Each rear wheel of a 50 kg fogger runs in a fork made of two upright cheeks. This part ties the cheeks together at the top and bolts the fork to the machine's floor.

From the axle's middle: the floor's underside is 126 mm up, with four M8 threads at ±50 fore and aft and ±22 across; the bolts come from below. The cheeks are 3 mm steel, 143 long, with inner faces at ±41 across and stiffening ribs at both ends that stand outwards to ±56. They will be welded on and cut to height to suit. The tyre is 200 in diameter and 76 wide.

Load per wheel: 245 N upwards, and 75 N fore and aft at the axle when a wheel meets a sill. Wet floors. 800 a year.

Bolts and welds share one plane, so a flat laser-cut plate of 3 mm S235 is enough. It matches the cheeks' thickness, which suits the fillet welds.

The plate is 153 × 102: 5 mm longer than the cheeks at each end and 7 mm beyond their outer faces, so the weld has a ledge to lie on. Only the last 5 mm of the ribs reach past it. Four 9 mm holes stand on the floor's 100 × 44 pattern. An M8 head reaches 7.5 mm from its axis, which leaves 11.5 mm to the cheek for a socket.

A sill gives 75 N × 0.126 m = 9.45 N m at the floor; over the 100 mm bolt pitch that is 94.5 N, or 47 N per bolt. The middle carries little, so a 70 × 56 window takes out 0.09 kg and still leaves more than 11 mm of steel to the bolt holes. Powder coat follows welding.

The part in FreeCAD (millimetres):

```python
"""Fork plate. The origin is the middle of its underside, 123 above the axle's middle; x runs fore and aft, y across, z up."""

import FreeCAD as App
import Part
from FreeCAD import Vector

FORK_T = 3
CLEAR = {3: 3.4, 4: 4.5, 5: 5.5, 6: 6.6, 8: 9}  # clearance holes
FORK_L = 143
FORK_PLATE_W, FORK_HOLES, FORK_PLATE_WINDOW = 102, (100, 44), (70, 56)


def rounded_box(length, width, height, radius):
    """A box centred on the origin in x and y, standing on z = 0, with its upright edges rounded."""
    box = Part.makeBox(length, width, height, Vector(-length / 2, -width / 2, 0))
    upright = [e for e in box.Edges if e.BoundBox.ZLength > height / 2]
    return box.makeFillet(radius, upright)


plate = rounded_box(FORK_L + 10, FORK_PLATE_W, FORK_T, 4)
cutters = [rounded_box(*FORK_PLATE_WINDOW, FORK_T, 15)]
for x in (-FORK_HOLES[0] / 2, FORK_HOLES[0] / 2):
    for y in (-FORK_HOLES[1] / 2, FORK_HOLES[1] / 2):
        cutters.append(Part.makeCylinder(CLEAR[8] / 2, FORK_T, Vector(x, y, 0)))

result = plate.cut(cutters).removeSplitter()
Part.show(result)
```
